Inside the shut battery pack of a small toy quadcopter lies a soft pouch cell. Something has to keep it from rattling, above and below, without pressing hard on it.

- The cell weighs 7 g. Each of its two large faces has a flat area of 18.5 x 26 mm inside rounded edges.
- Between each face and the case there is a gap of 1.05 mm.
- The cell may swell a little with age, and the gap has to allow for that.
- A hard landing is ten times the weight.
- The piece is stuck to the cell before the cell goes into the case.
- Two go into each aircraft, so 400,000 are needed a year.

Soft foam fills a gap and still gives way when the cell swells. A flat piece of it needs nothing more than die cutting from sheet.

The sheet is 1.5 mm thick. In the 1.05 mm gap it is squeezed by 30%, so it stays in touch with both sides and can still be pressed further.

At 16 x 24 mm the pad keeps at least 1 mm inside the flat area, so it never lifts at the cell's rounded edges. In a hard landing the cell pushes with 0.007 x 9.8 x 10 = 0.7 N. Over 384 mm² that is under 2 kPa, which is gentle on the pouch. The corners are rounded to 0.8 mm.

CAD program (build123d, mm):

```python
"""Cell pad."""

from build123d import *

PAD_R = 0.8
CELL_PAD_W, CELL_PAD_L, CELL_PAD_T = 16, 24, 1.5
width = CELL_PAD_W
length = CELL_PAD_L
thick = CELL_PAD_T

with BuildPart() as pad:
    with BuildSketch():
        RectangleRounded(width, length, PAD_R)
    extrude(amount=thick)

result = pad.part
```
